- Locates a well plate, or a holder for pipette tips, on the sliding carrier of a 96-channel pipetting robot.
- Datum: the plate's centre, on the carrier's top face; x right, y back, z up.
- Labware foot: 127.76 x 85.48 mm, corner radius 3.2, standing at z 4. It is lowered straight in by hand, and every well must come within 1 mm of its channel.
- Moulded plates can bow along their sides.
- Carrier: 7 mm thick, with countersunk holes for M3 x 12 screws from below at x ±55, y −51 and 47.
- Room: 81 to the left, where another nest begins, 87 to the right, 57 in front, 55 behind.
- Loads: 10 N of labware; 768 N straight down on the holder's foot while tips are pressed on.
- Spills, 70% ethanol.
- One per robot, 400 robots a year.

Position matters most here, so the nest is a milled 6061 block, 135 x 108 x 10 mm, with its pocket cut in one piece. Anodising protects it from spills and wiping.

- **Pocket:** 128.4 x 86.2 mm between the locating walls. The foot can shift at most 0.32 mm sideways and 0.36 mm fore and aft, which leaves over half of the 1 mm for everything else.
- **Corners only:** the locating walls reach 13 mm from each corner along the long sides and 10 mm along the short ones. Between these the pocket is relieved by 1.2 mm or more, so a bowed side does not jam or shift the plate. The 1.6 mm corner radius stays clear of the foot's 3.2 mm.
- **Floor:** 4 mm thick and flat on the carrier, so the 768 N only compresses it.
- **Lead-in:** a 0.6 mm chamfer round the 6 mm deep pocket guides the plate in.
- **Threads:** M3, 6 mm deep, set outside the pocket where the block has its full height. The screws reach 5 mm into them.

The model, in CadQuery:

```python
"""Fixed nest. The carrier's top face is at z = 97 here, not at 0; x and y are from the plate's centre."""

import cadquery as cq

SIDES = (-1, 1)
THREAD_PITCH = {3: 0.5}
NEST_Z = 97
FLOOR_Z = 101
NEST_TOP = 107
NEST_Y = (-57, 51)  # front and back, from the plate's centre
NEST_W, NEST_D = 128.4, 86.2  # SBS nest, for plates to ANSI/SLAS 1


def screw_holes(d, depth):
    return (
        cq.Workplane("XY", origin=(0, -2, NEST_Z))
        .rect(2 * 55, 2 * 49, forConstruction=True)
        .vertices()
        .circle(d / 2)
        .extrude(depth)
    )


def tap(part, d, depth):
    """Blind threads, drilled three pitches deeper."""
    pitch = THREAD_PITCH[d]
    return part.cut(screw_holes(d, depth)).cut(screw_holes(d - pitch, depth + 3 * pitch))


w, d = NEST_W / 2, NEST_D / 2

nest = (
    cq.Workplane("XY", origin=(0, sum(NEST_Y) / 2, NEST_Z))
    .box(2 * 67.5, NEST_Y[1] - NEST_Y[0], NEST_TOP - NEST_Z, centered=(True, True, False))
    .edges("|Z")
    .fillet(2)
)

# only the corners locate the plate
right = [
    (w - 15, -d - 2), (w - 13, -d), (w, -d), (w, 10 - d), (w + 1.2, 12 - d),
    (w + 1.2, d - 12), (w, d - 10), (w, d), (w - 13, d), (w - 13, d + 5),
]
pocket = (
    cq.Workplane("XY", origin=(0, 0, FLOOR_Z))
    .polyline(right + [(-x, y) for x, y in reversed(right)])
    .close()
    .extrude(NEST_TOP - FLOOR_Z)
)
pocket = (
    pocket.edges("|Z")
    .filter(lambda e: abs(e.Center().x) > w - 0.01 and abs(e.Center().y) > d - 0.01)
    .fillet(1.6)
)
pocket = pocket.edges("|Z and (>X or <X or >Y or <Y)").fillet(2)

nest = nest.cut(pocket).faces(">Z").edges().chamfer(0.6)

back_holes = (
    cq.Workplane("XZ", origin=(0, d, FLOOR_Z + 3.5))
    .pushPoints([(s * (w - 4), 0) for s in SIDES])
    .circle(2 / 2)
    .extrude(-(NEST_Y[1] - d))
)
nest = nest.cut(back_holes)
nest = tap(nest, 3, 6)

result = nest
```
